- Sits on the sliding rod of a satellite release mechanism: takes the drive spring's push, backs the rubber end stop and works two position switches.
- Datum: spring's seat on the rod's axis, locked position; x along the motion, 18 mm.
- Rod: 5.96 mm, doesn't turn, with a 2 mm vertical cross hole at x = 9.5.
- Spring: 9.4 mm outside diameter, 74 N.
- Rubber stop: starts at x = 13, reaches 10 mm in front of the axis, 6 behind, 6.5 below and 5.5 above. It needs support over its whole face, and pushes with up to 1.6 kN.
- Switch buttons in front, at x = 3.5 and 21.5, their free tops 10.2 mm from the axis. One must be pressed 0.8 mm when locked, the other when released.
- Switch cases start 11.8 mm from the axis. The ceiling is 6.5 mm above it, the floor 9 mm below.
- Vacuum, no oil. 30 a year.

Two plastic buttons rub on this piece without oil, so it is phosphor bronze. Its outline is milled in one go on a carrier, and the bore is reamed in a jig.

The body is 13 mm long and has the rubber stop's section, 16 x 12 mm, so it backs the rubber's whole face. It stays 1 mm under the ceiling. The spring bears on the opposite face.

The front face lies 10 mm from the axis, 0.2 mm clear of the free buttons. A crest 3 mm long rises to 11 mm and presses a button by 0.8 mm, still 0.8 mm off the switch cases. One crest serves both switches, as they stand one stroke apart. Its leading side rises over 2 mm and is blended with a 3.5 mm radius, so it lifts the second button without a step.

A 2 mm cross pin ties the collar to the rod and carries the stopping force.

CAD program (CadQuery, mm):

```python
"""Switch collar. Along x from the spring's seat."""

import cadquery as cq

PIN_D = 2
SLIDE_BORE = 6
BUFFER_Y = (-10, 6)
BUFFER_Z = (-6.5, 5.5)
COLLAR_L, COLLAR_PIN_AT = 13, 9.5
CREST_Y, CREST_AT, CREST_L, CREST_RAMP, CREST_BLEND = BUFFER_Y[0] - 1, 3.5, 3, 2, 3.5  # the collar's crest works the switches

(front, back), start, end = BUFFER_Y, CREST_AT - CREST_L / 2, CREST_AT + CREST_L / 2
bottom, top = BUFFER_Z

collar = (
    cq.Workplane("XY")
    .workplane(offset=bottom)
    .polyline([(0, back), (0, front), (start, CREST_Y), (end, CREST_Y), (end + CREST_RAMP, front), (COLLAR_L, front), (COLLAR_L, back)])
    .close()
    .extrude(top - bottom)
    .edges("|Z")
    .edges(cq.selectors.NearestToPointSelector((end + CREST_RAMP, front, (bottom + top) / 2)))
    .fillet(CREST_BLEND)
    .faces(">X")
    .workplane(origin=(COLLAR_L, 0, 0))
    .hole(SLIDE_BORE)
    .faces(">Z")
    .workplane(origin=(COLLAR_PIN_AT, 0, top))
    .hole(PIN_D)
)

result = collar
```
